We need the ring that holds a crossed roller bearing in a robot's joint drive. Heights are from the front face of the bearing's outer ring, forward positive. That ring is 65 mm outside and 52.5 inside, and stands 0.15 proud of the housing's nose. The nose is 86 across, with six M3 threads 8 deep on a 75 mm circle; stay within its diameter. The bearing's inner ring, 51.5 outside, has its face at 0 too, and turns.

The output flange, 48.4 across, turns inside your ring. It carries a 46 × 1.5 O-ring in a groove with a 46 mm root, 2 wide, its middle at 1.8. The O-ring runs on your bore and keeps the grease in. From 4 mm forward the driven part sweeps past; at the knee a fixed cover begins at 3.3. The joint tilts the bearing with up to 75 N m. Dry, dusty halls; 400 a year.

The ring has to clamp one bearing ring, miss the other and seal the output, all within 3.3 mm. I turn it from 6061 in one piece, 85 mm outside and 3 thick, which leaves 1 mm to the driven part and 0.3 to the knee's cover. The screws are countersunk so that nothing stands out.

The rear face is flat from 56 mm outward. As the bearing stands 0.15 proud, the screws pull the ring onto it before the housing's nose can stop it. Inside 56 mm the face is cut back by 0.4, which keeps it off the turning inner ring.

The bore is 48.6. Over a 46 mm groove root that leaves 1.3 mm for a 1.5 mm O-ring, a squeeze of 13 %. A 0.4 chamfer at the front edge eases the O-ring in.

At 75 N m the most loaded of the six M3 screws sees 4 × 75 / (6 × 0.075) = 670 N, well within its strength. The ring is anodised black.

The model, in CadQuery:

```python
"""Bearing retainer. Its front face is at z = 0; the bearing's front face, from which the brief measures, is at z = -3."""

import cadquery as cq

SUNK_HEAD = 2.24  # ISO 10642, times the thread
CLEAR = {2: 2.2, 2.5: 2.9, 3: 3.4, 4: 4.5, 5: 5.5, 6: 6.6}
LEAD = 0.4
LD_NOSE = 86
LD_RING_Z = -3
LD_RING_PCD = 75
LD_ROLLER = (40, 65, 10, 52)
LD_GLAND = (48.6, 2)

bore, land, relief = LD_GLAND[0], LD_ROLLER[1] - 9, LD_RING_Z + 0.4
ring = (
    cq.Workplane("XZ")
    .polyline([
        (bore / 2, relief),
        (land / 2, relief),
        (land / 2, LD_RING_Z),
        ((LD_NOSE - 1) / 2, LD_RING_Z),
        ((LD_NOSE - 1) / 2, 0),
        (bore / 2, 0),
    ])
    .close()
    .revolve(360, (0, 0, 0), (0, 1, 0))
    .faces(">Z")
    .edges()
    .chamfer(LEAD)
)

# Holes for ISO 10642 screws whose heads lie flush at the front face
ring = (
    ring.faces(">Z")
    .workplane(origin=(0, 0, 0))
    .polarArray(LD_RING_PCD / 2, 0, 360, 6)
    .cskHole(CLEAR[3], SUNK_HEAD * 3, 90)
)

result = ring
```
